The right drive wheel of a 4 kg floor robot hangs on this arm, which swings 33.5° over thresholds. Positions are (rearward, up) from the pivot, wheel hanging; "out" is from the robot's centreline; all mm.
- Inner pivot: bore 28.65 in a wall 101.8 to 104 out. The outer pivot is on a gear cover that closes this part 145.8 out.
- Motor on the pivot axis: 24.4 diameter, 30.8 long, 6.4 boss, two M3 holes 17 apart.
- Gear pins of 2 mm at (14.8, 2.4), (28, −6), (39.9, −17.9). Axle of 6 mm at (54, −32) in two bushes 6 × 9 × 6.
- Tyre: 70 diameter, 106 to 128 out; keep its spray and grit off the inside.
- Mop disc behind the tyre: 137 diameter, its centre 153.5 behind the pivot and 69 out, its pile 20.5 to 27 below the pivot when lifted. The swinging arm must clear it.
- A spring with hooked ends pulls rearward with up to about 17 N at (15.5, 29.1), 136.8 out.
- A fixed rib, its face 11.2 behind the pivot and 142.6 out, ends the drop about 31 up.
- Drop switch: the hanging arm must hold its lever in, with the lever's face 12.8 behind the pivot, 29.2 to 32.7 up and 120.4 to 131.4 out.
- A fixed rubber buffer of 6 mm, 62.8 behind the pivot, 144.5 out and its foot 24.7 up, bears on the top of the raised case; a rib behind it ends the rise.
- Loads: 40 N on the tyre, 0.7 N m peak.
- 200,000 a year.

Five gear and axle centres must hold their distance under load, so gear case and arm are one injection moulding in 30 % glass-filled nylon, with 1.8 mm case walls.

The motor lies on the pivot axis, so the tube round it can be the inner journal: 28.4 mm in the 28.65 bore, with no separate pivot pin. Posts inside the case carry the gear pins and take the gears' thrust.

The two bushes sit 15.65 mm apart between centres, and the tyre's middle is only 5 mm from the nearer one. That bush then carries 40 × 20.65 / 15.65 = 53 N, or 1.5 MPa on 6 × 6 mm.

A 6.2 mm peg above the pivot meets the rib and ends the drop. It also carries the spring's closed eye, 2 mm thick.

The lug under the peg holds the drop switch's lever in: its rim reaches 8.3 + 4.5 = 12.8 behind the pivot, where the lever's face is. The eye stands 3.6 mm above the lug. An opening through the lug for the eye's core would cut the rim back to 3.3 mm from the peg's centre, or 11.6 behind the pivot. That is 1.2 mm short of the lever, so the robot would not notice a hanging wheel. The same opening would leave an undercut of 0.2 mm beneath the eye. So the lug is solid up to the eye wherever it lies under it, and the core passes behind the lug's rim. A mudguard curves round the back of the tyre with 1.6 mm of clearance. It ends 111 out, so the inner 5 of the tyre's 22 mm still throw spray and grit past it. It cannot run on to 106 out: there the lifted mop disc reaches to 153.5 − √(68.5² − 37²) = 95.9 mm behind the pivot, and at the disc's height the guard would swing back to 98.8. The arm alone therefore misses this need. The body's designer is asked for a fixed wall behind the tyre, its face 104 behind the pivot and its foot 14 below it, and for a roof over the tyre, 39 up. Both run in to 104 out, to stop what those 5 mm throw. Level with the pivot the guard swings back furthest, to 62.8 + 38.4 = 101.2, and the tyre rises to 3.1 + 35 = 38.1, so the arm clears them. Three bosses take the cover's screws.

The part in CadQuery (millimetres):

```python
"""Right arm. The left one is drawn, with y up, and mirrored: in the result x runs rearward from the pivot, y down, and z outward from 130.8 out."""

from math import acos, atan2, cos, degrees, dist, radians, sin, tan
import cadquery as cq


def polar(radius, angle, centre=(0, 0)):
    return (centre[0] + radius * cos(radians(angle)), centre[1] + radius * sin(radians(angle)))


def bearing_to(a, b):
    return degrees(atan2(b[1] - a[1], b[0] - a[0]))


def elbow(a, from_a, b, from_b, side=1):
    """The point at these two distances from a and b."""
    span = dist(a, b)
    return polar(from_a, bearing_to(a, b) + side * degrees(acos((from_a**2 + span**2 - from_b**2) / (2 * from_a * span))), a)


CASE_WALL = 1.8
FINE_DRAFT, LAND = 0.6, 2.9
PILOT = 2.05
BOSS = 6.2
STAGES = [(0.5, 15, 45), (0.6, 13, 39), (0.7, 13, 35), (0.8, 14, 36)]
LEVELS = [0.6, 3.4, 6.5, 10]
GEAR_ROOM = 15
PIN = 2
PIN_SINK = 0.9
GEAR_SEAT = 5.4
END_PLAY = 0.15
MOTOR_BOSS = 6.4
MOTOR_SCREWS = 17
MOTOR_D = 24.4
SHAFT, BUSH_D, BUSH_L, CHAMFER, FINE_CHAMFER = 6, 9, 6, 0.4, 0.3
PRESS = 0.05


def centres(stage):
    return stage[0] * (stage[1] + stage[2]) / 2


AXLE = (54, -32)
ARM_Y = 130.8
ARM_R = 24
NOSE_R = 13.5
SHROUD_R = 14.2
GUARD_R, GUARD_ARC, GUARD_Y = 38.4, (-44, 25), 111
ARM_G3 = polar(centres(STAGES[3]), 135, AXLE)
ARM_G2 = polar(centres(STAGES[2]), 135, ARM_G3)
ARM_TRAIN = [(0, 0), elbow((0, 0), centres(STAGES[0]), ARM_G2, centres(STAGES[1])), ARM_G2, ARM_G3, AXLE]
ARM_SCREWS = [polar(20.5, 0, AXLE), polar(20.5, -92, AXLE), polar(31.5, 164, AXLE)]
LUG, LUG_R, PEG = polar(32, 75), 4.5, 6.2
ARM_EYE = polar(33, 62)
SPRING_Y = 136.8
EYE_D = 6.6
EYE_HOLE = 2.6
EYE_T = 2
WELL_Y = (104, 149.4)


def hull(*circles, grow=0):
    """The outline stretched round these circles (x, y, r)."""
    discs = [((x, y), r + grow) for x, y, r in circles]
    here, angle, edges = max(discs, key=lambda d: d[0][0] + d[1] - d[0][1] * 1e-6), 0, []
    while True:
        leaves = [((bearing_to(here[0], c) - degrees(acos((here[1] - r) / dist(here[0], c))) - angle + 1e-6) % 360 - 1e-6, (c, r)) for c, r in discs if dist(here[0], c) > abs(here[1] - r)]
        turn, to = min(leaves)
        end = min(angle + turn, 360)
        if end - angle > 1e-4:
            edges.append(cq.Edge.makeThreePointArc(*(cq.Vector(*polar(here[1], a, here[0])) for a in (angle, (angle + end) / 2, end))))
        if end > 360 - 1e-4:
            return cq.Wire.assembleEdges(edges)
        edges.append(cq.Edge.makeLine(cq.Vector(*polar(here[1], end, here[0])), cq.Vector(*polar(to[1], end, to[0]))))
        here, angle = to, end


def column(circles, z0, z1, draft=0, grow=0):
    """The hull of these circles, true to size at z0, narrowing on the way to z1."""
    foot = hull(*circles, grow=grow).translate(cq.Vector(0, 0, z0))
    if not draft:
        return cq.Workplane(obj=cq.Solid.extrudeLinear(foot, [], cq.Vector(0, 0, z1 - z0)))
    shrink = abs(z1 - z0) * tan(radians(draft))
    top = hull(*circles, grow=grow - shrink).translate(cq.Vector(0, 0, z1))
    return cq.Workplane(obj=cq.Solid.makeLoft([foot, top], True))


def discs(points, d, z0, z1, draft=FINE_DRAFT):
    """Round pegs, true to size at z0, narrowing on the way to z1."""
    height, way = abs(z1 - z0), cq.Vector(0, 0, 1 if z1 > z0 else -1)
    feet = [cq.Vector(x, y, z0) for x, y in points]
    if draft:
        top = d / 2 - height * tan(radians(draft))
        pegs = [cq.Solid.makeCone(d / 2, top, height, foot, way) for foot in feet]
    else:
        pegs = [cq.Solid.makeCylinder(d / 2, height, foot, way) for foot in feet]
    return cq.Workplane().newObject(pegs)


def disc(d, centre, z0, z1, draft=FINE_DRAFT):
    return discs([centre], d, z0, z1, draft)


def sector(r0, r1, a0, a1, centre, z0, z1, draft=0):
    wedge = (
        cq.Workplane("XY", origin=(0, 0, z0))
        .polyline([centre, polar(2 * r1, a0, centre), polar(2 * r1, a1, centre)])
        .close()
        .extrude(z1 - z0, taper=draft)
    )
    ring = disc(2 * r1, centre, z0, z1, draft).cut(disc(2 * r0, centre, z0, z1, -draft))
    return ring.intersect(wedge)


def seat(body, d, centre, mouth, floor, edge=CHAMFER):
    """A bore that grips on a straight land at its floor, and widens from there to a chamfered mouth."""
    way = 1 if mouth > floor else -1
    land = mouth
    if abs(mouth - floor) > LAND + edge:
        land = floor + way * LAND
        body = body.cut(disc(d, centre, land, mouth, -FINE_DRAFT))
    body = body.cut(disc(d, centre, floor, land, 0))
    return body.cut(disc(d, centre, mouth - way * edge, mouth, -45))


def motor_screws(train):
    """Across the line from the motor to the first gear."""
    return [polar(MOTOR_SCREWS / 2, bearing_to(train[0], train[1]) + a, train[0]) for a in (90, -90)]


def ringed(points, radii):
    return [(*point, r) for point, r in zip(points, radii)]


def arm(z0, z1, draft=0, grow=0):
    nose, first, second, third, axle = ringed(ARM_TRAIN, (NOSE_R, 14.4, 15, 15.6, ARM_R))
    front = column((nose, first, second), z0, z1, draft, grow)
    rear = column((second, third, axle, (*ARM_SCREWS[2], 4)), z0, z1, draft, grow)
    return front.union(rear)


def make_left_arm():
    back, journal, boss_end = -CASE_WALL, WELL_Y[0] + 0.3 - ARM_Y, -11.8
    lug = ((0, 0, NOSE_R - 1), (*LUG, LUG_R))
    body = (
        arm(back, 0)
        .union(sector(ARM_R - 1, GUARD_R, *GUARD_ARC, AXLE, back, 0))
        .union(arm(0, GEAR_ROOM, FINE_DRAFT))
        .union(column(lug, back, 1.4))
        .cut(arm(GEAR_ROOM, 0, FINE_DRAFT, grow=-CASE_WALL))
    )
    body = body.union(sector(GUARD_R - CASE_WALL, GUARD_R, *GUARD_ARC, AXLE, back, GUARD_Y - ARM_Y, FINE_DRAFT))  # mudguard

    body = body.union(disc(PEG, LUG, 0, 13))  # the arm's lower stop, which carries the spring's eye
    eye = ((*LUG, PEG / 2 - 0.4), (*ARM_EYE, EYE_D / 2))
    eye_z0, eye_z1 = SPRING_Y - ARM_Y - EYE_T / 2, SPRING_Y - ARM_Y + EYE_T / 2
    body = body.union(column(eye, eye_z0, eye_z1).cut(disc(EYE_HOLE, ARM_EYE, eye_z0, eye_z1, 0)))
    body = body.union(column(eye, 1.4, eye_z0).intersect(column(lug, 1.4, eye_z0)))  # solid from lug to eye: the core passes behind the lug's rim, which presses the drop switch
    body = body.cut(disc(2.6, LUG, back, 6))

    # the motor's shroud is the inner pivot
    body = (
        body.union(disc(2 * SHROUD_R + 2.4, (0, 0), 0, journal))
        .union(disc(2 * SHROUD_R, (0, 0), journal, journal - 2.8, 0))
        .cut(disc(MOTOR_D + 0.9, (0, 0), journal - 2.8, back))
        .cut(disc(MOTOR_BOSS + 0.2, (0, 0), back, 0, 0))
        .cut(discs(motor_screws(ARM_TRAIN), 3.3, back, 0, 0))
    )

    # thrust posts that stand off the wall, bored for the gears' pins
    for point, level in zip(ARM_TRAIN[1:-1], LEVELS):
        body = body.union(disc(GEAR_SEAT, point, 0, level - END_PLAY))
        body = seat(body, PIN - 0.02, point, level - END_PLAY, -PIN_SINK, FINE_CHAMFER)

    # the axle's two bushes
    bush_end = LEVELS[3] - END_PLAY
    body = body.union(disc(BUSH_D + 4.2, AXLE, 0, bush_end)).union(disc(BUSH_D + 4.2, AXLE, back, boss_end))
    body = seat(body, BUSH_D - PRESS, AXLE, boss_end, boss_end + BUSH_L)
    body = seat(body, BUSH_D - PRESS, AXLE, bush_end, bush_end - BUSH_L)
    body = body.cut(disc(SHAFT + 1.6, AXLE, LEVELS[3], boss_end))

    # screw bosses, cored to their foot
    body = body.union(discs(ARM_SCREWS, BOSS - 0.4 + 0.02 * GEAR_ROOM, 0, GEAR_ROOM))
    return body.cut(discs(ARM_SCREWS, PILOT, GEAR_ROOM, 0))


result = make_left_arm().mirror("XZ")
```
